- Job: keep a truck's 58 kg traction battery from jumping out of its floor guides when the truck hits a bump.
- Datum: the flat steel wall beside the battery, which carries this part. Distances are square to that wall.
- The battery's top edge runs parallel to the wall, 22 mm from it and 725 mm above the floor. The battery is 750 mm long.
- It slides in lengthwise, along the wall. Lifting lugs on its top, 43 mm high, come to within 66 mm of the wall and must pass.
- The floor guides hold the battery's lowest 19 mm, so it may rise much less than that.
- Worst load: a 5 g jolt, 2.8 kN upward.
- Indoors, dry. 300 a year.

The part has to reach over the battery's edge, 22 mm from the wall, but stop short of the lugs at 66 mm. A 45 mm wide flat bar overlaps the battery by 23 mm and leaves the lugs 21 mm.

I set its underside 3 mm above the battery. The battery slides in freely, yet can't climb the 19 mm out of its guides.

If the whole 2.8 kN acts at the bar's outer edge, the root bends with 2.8 kN × 45 mm = 126 N m. A bar 300 long and 12 thick has a modulus of 7,200 mm³ there, so it sees 18 MPa. Mild steel S235 is ample, and it welds straight to the wall. The 300 mm length lies at the middle of the battery.

It needs no holes or bends, so sawing a length of 45 × 12 flat bar finishes it before welding and powder coating.

CAD program (CadQuery, mm):

```python
"""Battery ledge. The wall's face is x = 0, with the battery toward -x; y = 0 is the battery's middle; z = 0 is the bar's top, 15 mm above the battery's top."""

import cadquery as cq

result = cq.Workplane("XY").box(45, 300, 12, centered=(False, True, False)).translate((-45, 0, -12))
```
